This cover closes the left hinge of a salon head bath against water, hair and fingers, and must draw off outward by itself for service. Measured outward from the product's middle plane and round the hinge axis (angles from upright toward the crown), it meets a side plate at 103.5 mm, of radius 28 with flats 24 above and 27 below the axis; inside are a block with an M4 thread in its underside, at 128.5, 2 mm neckward and 23.9 below the axis, a steel plate from 136 to 140.8, three M4 screw tips reaching 142.7 at radius 19 (106°, 234°, −54°), and a stud ending at 151. A 12 mm tube at 110.5 swings from 0 to 70°, a hose fitting with a 14 mm hexagon leaves at 128.5 and 138°, and the plate's 16 mm arm leaves at −75°. A tongue on the side plate fills the arm's slot up to 135.5, and the hollow frame arm into which the hose runs ends at radius 28.3 and covers the hose's slot. The cover bears only knocks, and 2,000 are made a year.

Everything that leaves the hinge must leave through openings that run to the inboard edge, or the cover could not draw off outward. So it is a cup, 50.5 mm long, with three open-ended slots: one for the tube's swing, one 19 mm wide for the hose fitting and one for the arm, with 0.5 mm on each side of it.

By itself the tube's slot does not keep out water, hair and fingers: beside the upright tube it is open 15 mm by about 33 mm, and the tube then swings to within 1.2 mm of its end, where it can pinch a fingertip. So I ask the tube's designer for a curved shield inside the cover, 1 mm thick, of outer radius 24.8, from 104 to 119.5 mm and reaching 90° to each side of the tube. The cover's flat top lies 27.9 above the axis, and so clears the shield by 0.3 mm. I ask the side plate's designer to raise its top from 24 to 27.9 too, or 3.9 mm would stay open above it. The tube must have its shield, and the side plate its raised top, before the cover is made. A fingertip can still sink about 3 mm into the slot, down to the shield. So both ends of the slot slope outward, at about 26° to the cover's outside and square to the tube where it stops, to lift it out before the tube closes. The slopes' inner edges keep about 0.5 mm of wall or more, so that they fill in the mould, and stand 1.2 to 1.4 mm above the shield; a soft dummy finger must show on a printed cover, with the shield in place, that it slides out over them.

I mould it in PP-GF30 with 2.5 mm walls and 1° of draft. The end wall's inside lies at 152 mm, 1 mm beyond the stud. Its outline follows the side plate with the raised top, with the flats blended R8 and the outer edge R3.

Three hollow bosses reach in from the end wall to the steel plate. They slip over the screw tips and stop the cover there. One M4 screw from below holds it. That hole lies across the draw, so it is drilled in a jig, which saves a slide for one hole.

The model, in CadQuery:

```python
"""Left housing. The origin lies on the hinge axis at the cover's inboard edge, 104 mm from the product's middle plane; X points neckward, Y up and -Z outward.
It is built as the right housing, outward along +Z, and mirrored at the end. The hanger is the steel plate with the arm, and the hose tail is the hose fitting."""

import math
import cadquery as cq

DRAFT = 1  # degrees, on moulded walls
RIB_DRAFT = 0.6  # on ribs, bosses and bores
SWING_FACE, SWING_CROWN = 0, 70  # the tube's two end positions, in degrees from upright toward the crown
TUBE_D = 12
TIE_T = 1.3
SPIGOT_X = 102.5
SPIGOT_HEAD_L = 17.5
FRICTION_T = 1
BLOCK_X, BLOCK_T = SPIGOT_X + SPIGOT_HEAD_L + FRICTION_T, 15
PORT_X = BLOCK_X + BLOCK_T / 2
SOLE_SCREW_Y = 2
POST_R = 19
M4_CLEARANCE = 4.3
POST_ANGLES = [106, 234, -54]  # of the three screws, clear of the tube's swing
HOUSING_X, HOUSING_L, HOUSING_R, HOUSING_WALL, HOUSING_EDGE_R = 104, 50.5, 28, 2.5, 3
HOUSING_TOP, HOUSING_SOLE, HOUSING_BLEND_R = 27.9, -27, 8  # the tube's shield, of radius 24.8, turns under the top
HOUSING_SLOT_L, HOUSING_SLOT_PLAY, HOUSING_NOTCH = 14.5, 1.2, (19, 33)
HOUSING_SLOT_CORNER_R, HOUSING_SLOPE_R = 2, 25  # the slopes lie that far from the axis, which leaves 0.5 of wall at their inner edges
HOUSING_BOSS_D = 8.2
HOUSING_BOSS_BORE = 4.4
ARM_PLAY = 0.5
HANGER_X = BLOCK_X + BLOCK_T
HANGER_T = 4.76
ARM_RISE = 15
ARM_W = 16
RAMP_ANGLE = 48


def sin(degrees):
    return math.sin(math.radians(degrees))


def cos(degrees):
    return math.cos(math.radians(degrees))


def tan(degrees):
    return math.tan(math.radians(degrees))


def dial(angle, radius):
    """A place round the hinge axis as (y, z); the angle counts from upright toward the crown."""
    return (-radius * sin(angle), radius * cos(angle))


def drafted(tip_d, length, place):
    """A round boss with its tip at the place; it widens upward."""
    tip, root = tip_d / 2, tip_d / 2 + length * tan(RIB_DRAFT)
    return cq.Solid.makeCone(tip, root, length, cq.Vector(*place))


def cored(mouth_d, depth, place):
    """A moulded hole with its mouth at the place; it narrows upward."""
    mouth, floor = mouth_d / 2, mouth_d / 2 - depth * tan(RIB_DRAFT)
    return cq.Solid.makeCone(mouth, floor, depth, cq.Vector(*place))


PORT_ANGLE = 90 + RAMP_ANGLE
POSTS = [dial(angle, POST_R) for angle in POST_ANGLES]
ARM_ANGLE = ARM_RISE - 90


def housing_plan(inset):
    """The circle with its flat top and sole, blended at the corners."""
    centre_r = HOUSING_R - HOUSING_BLEND_R  # the blends' centres lie that far from the axis
    top_y, sole_y = HOUSING_TOP - HOUSING_BLEND_R, HOUSING_SOLE + HOUSING_BLEND_R
    top_x, sole_x = math.sqrt(centre_r**2 - top_y**2), math.sqrt(centre_r**2 - sole_y**2)
    k = (HOUSING_R - inset) / centre_r
    return (
        cq.Workplane("XY")
        .moveTo(top_x, HOUSING_TOP - inset)
        .lineTo(-top_x, HOUSING_TOP - inset)
        .tangentArcPoint((-k * top_x, k * top_y), relative=False)
        .tangentArcPoint((-k * sole_x, k * sole_y), relative=False)
        .tangentArcPoint((-sole_x, HOUSING_SOLE + inset), relative=False)
        .lineTo(sole_x, HOUSING_SOLE + inset)
        .tangentArcPoint((k * sole_x, k * sole_y), relative=False)
        .tangentArcPoint((k * top_x, k * top_y), relative=False)
        .tangentArcPoint((top_x, HOUSING_TOP - inset), relative=False)
        .close()
    )


def housing_drum(inset, length):
    """The drum with its flat top and sole, narrowing outward."""
    return housing_plan(inset).extrude(length, taper=DRAFT).faces(">Z").edges().fillet(HOUSING_EDGE_R - inset)


def wall_slot(width, length, angle, radius):
    """A block 12 deep across the drum's wall, centred at that angle and radius."""
    return (
        cq.Workplane("XY")
        .center(0, radius)
        .rect(width, 12)
        .extrude(length, taper=DRAFT)
        .rotate((0, 0, 0), (0, 0, 1), angle)
    )


def arm_slot(width, length):
    """Through the drum's wall, where the hanger's arm leaves it; that wide at its end."""
    return wall_slot(width + 2 * length * tan(DRAFT), length, ARM_ANGLE, HOUSING_R - 1)


def housing_openings():
    """The slot in which the tube swings, the notch for the hose tail, and the slot for the hanger."""
    half, inner, outer = TUBE_D / 2 + HOUSING_SLOT_PLAY, HOUSING_TOP - 8, HOUSING_R + 6
    ends = [
        (dial(angle, r)[0] + dial(angle + turn, half)[0], dial(angle, r)[1] + dial(angle + turn, half)[1])
        for angle, turn in ((SWING_FACE, -90), (SWING_CROWN, 90))
        for r in (inner, outer)
    ]
    middle = (SWING_FACE + SWING_CROWN) / 2
    slot = (
        cq.Workplane("XY")
        .polyline([ends[0], ends[1], dial(middle, 1.5 * outer), ends[3], ends[2]])
        .close()
        .extrude(HOUSING_SLOT_L, taper=DRAFT)
        .faces(">Z")
        .edges()
        .filter(lambda e: abs(e.Length() - (outer - inner)) < 2)
        .fillet(HOUSING_SLOT_CORNER_R)
    )
    # at both ends of the tube's slot, square to the tube where it stops: they lift a fingertip out
    slopes = [wall_slot(HOUSING_R, HOUSING_SLOT_L, angle, HOUSING_SLOPE_R + 6) for angle in (SWING_FACE, SWING_CROWN)]
    notch = wall_slot(HOUSING_NOTCH[0], HOUSING_NOTCH[1], PORT_ANGLE, HOUSING_R - 1)
    return [slot, *slopes, notch, arm_slot(ARM_W + 2 * ARM_PLAY, HANGER_X + HANGER_T + ARM_PLAY - HOUSING_X)]


SOLE_SCREW = (SOLE_SCREW_Y, HOUSING_SOLE + (PORT_X - HOUSING_X) * tan(DRAFT), PORT_X - HOUSING_X)


def make_right_housing():
    seat, roof = HANGER_X + HANGER_T - HOUSING_X, HOUSING_L - HOUSING_WALL

    cavity = housing_drum(HOUSING_WALL, roof)
    for y, z in POSTS:  # these bosses stand on the hanger, over the screws' tips
        cavity = cavity.cut(drafted(HOUSING_BOSS_D, roof - seat, (y, z, seat)))
    rib = (
        cq.Workplane(cq.Plane(origin=(0, 0, roof), xDir=(-1, 0, 0), normal=(0, 0, -1)))
        .center(0, HOUSING_R - 3.5)
        .rect(TIE_T + 0.5, 6)
        .extrude(roof - seat - 1, taper=RIB_DRAFT)
    )
    for angle in POST_ANGLES:
        cavity = cavity.cut(rib.rotate((0, 0, 0), (0, 0, 1), angle))

    housing = housing_drum(0, HOUSING_L).cut(cavity)
    for y, z in POSTS:
        housing = housing.cut(cored(HOUSING_BOSS_BORE, roof - seat, (y, z, seat)))
    for opening in housing_openings():
        housing = housing.cut(opening)
    sole_hole = (
        cq.Workplane("XZ", origin=SOLE_SCREW)
        .circle(M4_CLEARANCE / 2)
        .extrude(1.5 * HOUSING_WALL, both=True)
    )
    return housing.cut(sole_hole)


result = make_right_housing().mirror("XY")
```
